This cap closes an air cylinder with a spring and a piston inside. Zero is the lower end of its skirt.

- Cylinder: 33.8 mm bore, 37.8 mm outside, rim at 27.05, M35 × 0.75 thread in its top 8 mm.
- Two O-rings need one 30 mm bore: a fixed plug's at 2.75, and the piston's at 7.55, rising 0.55.
- The piston's 7.9 mm stem has an O-ring at 14.15 and ends at 16.25. It needs guiding.
- Spring: 22 mm outside, 15.6 mm inside, top end at 31.15, 324 N.
- A hollow M5 × 0.5 screw, 11 mm long, stops the stem at 16.8. It is set and locked from above.
- Air, up to 6.2 bar, enters centrally on top through a 1/8 NPT fitting. The spring's space must breathe.
- Tightened to 25 N m; no grip may stand out.
- Upward load 875 N from the air, up to 120 °C in use and 200 °C when baked, also under air, 5,000 a year.

Four things must share one axis: the 30 mm bore, the stem's guide, the stop screw and the air port. Turning them in one piece of 6061-T6 does that. The skirt and bores are hard anodised for the seals, and the outside is polished.

The skirt is 33.7 mm outside and centres in the cylinder. Its bore opens in a gentle 20° cone, 1.2 mm deep, so the O-rings enter uncut. Above it a pocket, 29.5 mm outside, holds the spring round a 15 mm boss. That boss carries 5.4 mm of 8 mm guide bore, lead-in included, then 8 mm of M5 thread, 1.6 diameters for the stop screw.

The port is 7.5 mm deep plus a 2 mm relief, and its flat floor takes a lock nut.

Two 5 mm pin holes on a 27.6 mm circle take the tightening torque, about 900 N on each pin. They are 2.8 mm deep in a 3.8 mm roof. A 1.2 mm hole through the floor of each vents the spring's space.

CAD program (build123d, mm):

```python
"""Cap."""

from math import radians, tan
from build123d import *

HEIGHT = 88.9
BREAK = 0.3
SLOPE = tan(radians(30))  # the stem guide's lead-in
PORT_THREAD = (10.24, 0.941)
CAP_THREAD = 35, 0.75
ADJUSTER_THREAD = 5, 0.5
RELIEF_W = 2
LEDGE_Z = 28.1
FOIL = 0.1
PLIES = 2
BONNET_H = 3
BONNET_Z = LEDGE_Z + PLIES * FOIL
COATED_PLAY = 0.1  # hard anodising takes half of it
NUT_H = 15.4
NUT_DEEP = 8
VENT_D = 1.2
RING_GAP = 0.5
WASHER_T = 0.8
SHEET = 3
NUT_TOP = NUT_H + WASHER_T + SHEET + RING_GAP
NUT_Z = BONNET_Z + BONNET_H - NUT_DEEP
ACTUATOR_D = 37.8
CYLINDER_H = 38
SHOULDER_Z = 9.3
UPPER_BORE = 30
SKIRT_BORE = 33.8
STEM_BORE = 8
CAP_THREAD_L = 8
LEAD = 0.6
CYLINDER_Z = NUT_Z + NUT_TOP
DIVIDER_FLANGE = 1.5
DIVIDER_PLAY = 0.15
DIVIDER_Z = CYLINDER_Z + SHOULDER_Z
CAP_Z = DIVIDER_Z + DIVIDER_FLANGE + DIVIDER_PLAY
CAP_H, SKIRT_L = HEIGHT - CAP_Z, CYLINDER_Z + CYLINDER_H - CAP_Z
CAP_R = 1.5
PIN_D = 5
PIN_CIRCLE = 27.6
PIN_DEEP = 2.8
ROOF, POCKET_D, CAP_BOSS_D, CAP_BOSS_Z = 3.8, 29.5, 15, 12
SKIRT_D, SKIRT_LEAD, SKIRT_SLOPE = SKIRT_BORE - COATED_PLAY, 1.2, tan(radians(20))
GUIDE_L, PORT_DEEP = 5.4, 7.5
PORT_FLOOR = CAP_H - PORT_DEEP - RELIEF_W
UP = (Align.CENTER, Align.CENTER, Align.MIN)
CUT = Mode.SUBTRACT


def rod(d, z0, z1, mode=Mode.ADD):
    with Locations((0, 0, z0)):
        Cylinder(d / 2, z1 - z0, align=UP, mode=mode)


def bore(d, z0, z1):
    rod(d, z0, z1, CUT)


def ring_cut(inner, outer, z0, z1):
    with BuildPart(mode=Mode.PRIVATE) as ring:
        rod(outer, z0, z1)
        bore(inner, z0, z1)
    add(ring.part, mode=CUT)


def lead_in(d, z, depth, slope=SLOPE):
    """A mouth at z, which narrows to d at z + depth."""
    with Locations(Plane((0, 0, z), x_dir=(1, 0, 0), z_dir=(0, 0, depth))):
        Cone(d / 2 + abs(depth) * slope, d / 2, abs(depth), align=UP, mode=CUT)


def rims(piece, *places):
    """The round edges at the given (diameter, height) places."""
    return [e for e in piece.edges().filter_by(GeomType.CIRCLE) for d, z in places
            if abs(e.radius - d / 2) < 1e-3 and (e.arc_center - Vector(0, 0, z)).length < 1e-3]


pocketed = True

thread_start = SKIRT_L - CAP_THREAD_L
with BuildPart() as cap:
    rod(SKIRT_D, 0, SKIRT_L)
    rod(CAP_THREAD[0], thread_start, SKIRT_L - RELIEF_W)
    rod(ACTUATOR_D, SKIRT_L, CAP_H)
    fillet(rims(cap, (ACTUATOR_D, CAP_H)), CAP_R)
    chamfer(rims(cap, (SKIRT_D, 0), (CAP_THREAD[0], thread_start)), BREAK)
    # Upper piston's bore, spring pocket and stem guide
    bore(UPPER_BORE, 0, CAP_BOSS_Z)
    if pocketed:
        ring_cut(CAP_BOSS_D, POCKET_D, CAP_BOSS_Z, CAP_H - ROOF)
    bore(STEM_BORE, CAP_BOSS_Z, CAP_BOSS_Z + GUIDE_L)
    lead_in(UPPER_BORE, 0, SKIRT_LEAD, SKIRT_SLOPE)
    lead_in(STEM_BORE, CAP_BOSS_Z, LEAD)
    # Air port over the adjuster's thread
    bore(ADJUSTER_THREAD[0], CAP_BOSS_Z, CAP_H)
    bore(PORT_THREAD[0], PORT_FLOOR, CAP_H)
    chamfer(rims(cap, (PORT_THREAD[0], CAP_H)), BREAK)
    with Locations((0, 0, CAP_H)), PolarLocations(PIN_CIRCLE / 2, 2):
        CounterSinkHole(PIN_D / 2, PIN_D / 2 + BREAK, PIN_DEEP, 90)
        Hole(VENT_D / 2, ROOF)  # vents the spring pocket

result = cap.part
```
